Under the slats of a laser cutting table, cross members of the frame lie in the path of the beam and of falling slag. Design a replaceable cover for one of them. Measure x from the machine's middle, y from the cross member's middle, z from its top (mm).
- The cross member is 150 wide and is welded to a side beam at x 630.
- Upright plates that hold the slats have their facing sides at x 106 and 673. The cover must lift out between them while the table stays. Where there is a chute on one side only, a bar of the table crosses above the other side, 65 to 75 from the cross member's middle and from z 85 up.
- Slag chutes start at y ±85, on one side or both, and should receive what falls here. The weld and the side beam's top between them need cover too.
- A table foot with its screw head stands under the cover from x 645, y ±20, up to z 12.
- Spatter sticks here; the cover is changed by hand.
- 1200 a year, and spares.

The cover will be burnt and thrown away, so it should be cheap and come out without tools. I use 3 mm S235, laser-cut, folded and blackened.

A flat lid would collect slag. The cover is therefore a ridge about 43 mm high with sides at roughly 41 degrees, which sheds it to the chutes. A flat strip about 20 mm wide is left along each foot; slag that stops there or on the flat ears stays until the cover is changed. Where there is a chute on one side only, the beam goes no farther than the ridge's crest; slag that splashes over it slides down the other side and misses the chute. The ridge also clears the table foot and its screw.

Nothing fastens it, as spatter would weld a screw head fast. Two lips hang 22 mm down the cross member's sides with 1.5 mm of play each. The length of 563 mm leaves 2 mm to the upright plate at each end. So it cannot wander, yet it lifts out by hand. Under the table's bar it is first raised 30 mm and moved 30 mm away from the bar.

The lips stop at x 615, short of the weld at the side beam. From there flat ears reach out to y ±82, 3 mm from the chutes, and cover weld and beam but for that narrow strip. Ears to y ±84 would leave 1 mm, less than the lips' play of 1.5 mm, so an ear could land on a chute and tilt the cover. The 3 mm are enough: a cover that lies askew moves 1.8 mm at its end, and a chute can sit 0.3 mm off in its screw holes, 2.1 mm in all. A 4 mm slit lets the lips fold down beside the flat ears.

The part in CadQuery (millimetres):

```python
"""Cross shield. A wearing ridge that lies loose between two combs, the upright plates that hold the slats. Its lips hang over a cross member, and its ears cover the weld and the side beam between two chutes."""

import math
import cadquery as cq

LONG_BEND = 5
BED_IN = 630
CROSS_W = 150
EAVE = 100
SHIELD_H = 44
SHIELD_LIP = 22
SHIELD_EAR = 164  # across both ears; each stays 3 from its chute, as the cover can lie askew
ROOF_T = 3
COMB_T = 4
COMB_XS = EAVE + 4, 675  # middles of the two upright plates; the cover lifts out between them


def bend(sheet, radius, *corners):
    """Rounds the lengthwise edges of a sheet that run through corners (y, z)."""
    x = sheet.val().Center().x
    edges = [sheet.edges(cq.selectors.NearestToPointSelector((x, y, z))).val() for y, z in corners]
    return sheet.newObject(edges).fillet(radius)


inner, outer, lip_end = COMB_XS[0] + COMB_T, COMB_XS[1] - COMB_T, BED_IN - 15
foot, edge, lip = CROSS_W / 2 - 26, CROSS_W / 2 - 6, CROSS_W / 2 + ROOF_T

# The ridge: its height and feet are measured on the middle line of the sheet
slope = math.atan2(SHIELD_H - ROOF_T / 2, foot)
shift = ROOF_T / 2 * math.tan(slope / 2)
rise = ROOF_T / 2 / math.cos(slope)
under = [(-foot + shift, 0), (0, SHIELD_H - rise), (foot - shift, 0)]
over = [(foot + shift, ROOF_T), (0, SHIELD_H + rise), (-foot - shift, ROOF_T)]
ridge = (
    cq.Workplane("YZ")
    .workplane(offset=inner)
    .polyline([(-edge, 0), *under, (edge, 0), (edge, ROOF_T), *over, (-edge, ROOF_T)])
    .close()
    .extrude(outer - inner)
)
ridge = bend(ridge, LONG_BEND, over[0], under[1], over[2])
ridge = bend(ridge, LONG_BEND + ROOF_T, under[0], over[1], under[2])

# A lip that hangs over the cross member
lip_in, lip_out = lip - ROOF_T / 2, lip + ROOF_T / 2
side_lip = (
    cq.Workplane("YZ")
    .workplane(offset=inner)
    .polyline([
        (edge, 0), (lip_in, 0), (lip_in, -SHIELD_LIP),
        (lip_out, -SHIELD_LIP), (lip_out, ROOF_T), (edge, ROOF_T),
    ])
    .close()
    .extrude(lip_end - inner)
)
side_lip = bend(side_lip, LONG_BEND, (lip_in, 0))
side_lip = bend(side_lip, LONG_BEND + ROOF_T, (lip_out, ROOF_T))

# The ear beyond the lip
ear = cq.Workplane("XY", origin=(lip_end + 4, edge, 0)).box(
    outer - lip_end - 4, SHIELD_EAR / 2 - edge, ROOF_T, centered=False
)

shield = (
    ridge.union(side_lip)
    .union(side_lip.mirror("XZ"))
    .union(ear)
    .union(ear.mirror("XZ"))
)

result = shield
```
